- Outer dust and splash guard over the gap at a robot joint, ahead of the main shaft seal.
- It sits on a loose plastic ring 111.5 mm across.
- The gap is 3.85 mm wide, between a turning flange (117.6 mm across) and a fixed housing end (118 mm across, bore 112 mm).
- On one side the housing's port, 116 mm across, starts 0.5 mm behind that end and blends into it.
- The two sides turn against each other at up to 30 rpm. Drag must be small.
- For service it has to come out of the gap and wait on the housing, by hand and without a joint in it.
- Fitted, it may stand up to 120 mm across.
- Some grease and oil will reach it.
- Make 4,500 a year.

An endless ring that must climb onto a 118 mm housing has to stretch, so this is moulded NBR, which also stands grease. Its bore is 109.2 mm. On the 111.5 mm seat that is a 2 % stretch, enough to hold it without glue; over the housing it is 8 %. Beside the port, over about 80°, the housing has no room for it, so it can't wait there as asked. The whole ring has to wait on the flange's rim instead, which asks no more stretch and leaves the gap open all round. That rim is 3 mm thick and the ring then 3.6 mm wide, so it stands over by 0.3 mm on each side.

It is 3.75 mm wide in a 3.85 mm gap, and about 3.71 mm once stretched on. The flange side is flat. On the housing side only the outer 1.15 mm has the full width, and the rest slopes back by 0.7 mm. A narrow edge drags less than a full face. With 0.14 mm of play nothing presses it on the housing, so it doesn't wipe: it bars splashes and coarse dust, and leaves finer dust to the main seal.

The moulded outside is 116.8 mm. Stretched on, it comes to about 119 mm and stands half a millimetre proud of the housing, within the room given.

The stretch also carries the narrow edge outward. The slope ends at 114.5 mm across, which comes to about 116.8 mm on the seat, so 0.6 mm of the edge lies over the housing's 118 mm end. An edge only 0.6 mm wide would lie between 117.8 and 119 mm across, and just 0.1 mm of it would face that end, right at the corner.

The model, in CadQuery:

```python
"""Large flat ring."""

import cadquery as cq

LARGE = dict(
    barrel_d=118,  # housing
    face=-65.35, mouth=-58.5,  # output face, and the housing's end
    flange_t=3,  # output flange
    flat_bore=109.2,  # flat ring
)


def flat_ring_outline(j):
    """Its edge runs close to the housing's end, and keeps splashes and coarse dust from the lip seal.
    Drawn unstretched. z = 0 is the centre line of the housing's port; the housing's end is at j["mouth"], and the flange lies below the ring."""
    d, foot = j["barrel_d"] - 1.2, j["face"] + j["flange_t"] + 0.1
    edge = d - 2.3  # where the slope ends: far enough in that the edge, carried outward by the stretch, still faces the housing's end
    return [
        (j["flat_bore"] / 2, foot),
        (d / 2, foot),
        (d / 2, j["mouth"]),
        (edge / 2, j["mouth"]),
        (j["flat_bore"] / 2, j["mouth"] - 0.7),
    ]


result = (
    cq.Workplane("XZ")
    .polyline(flat_ring_outline(LARGE))
    .close()
    .revolve(360, (0, 0, 0), (0, 1, 0))
)
```
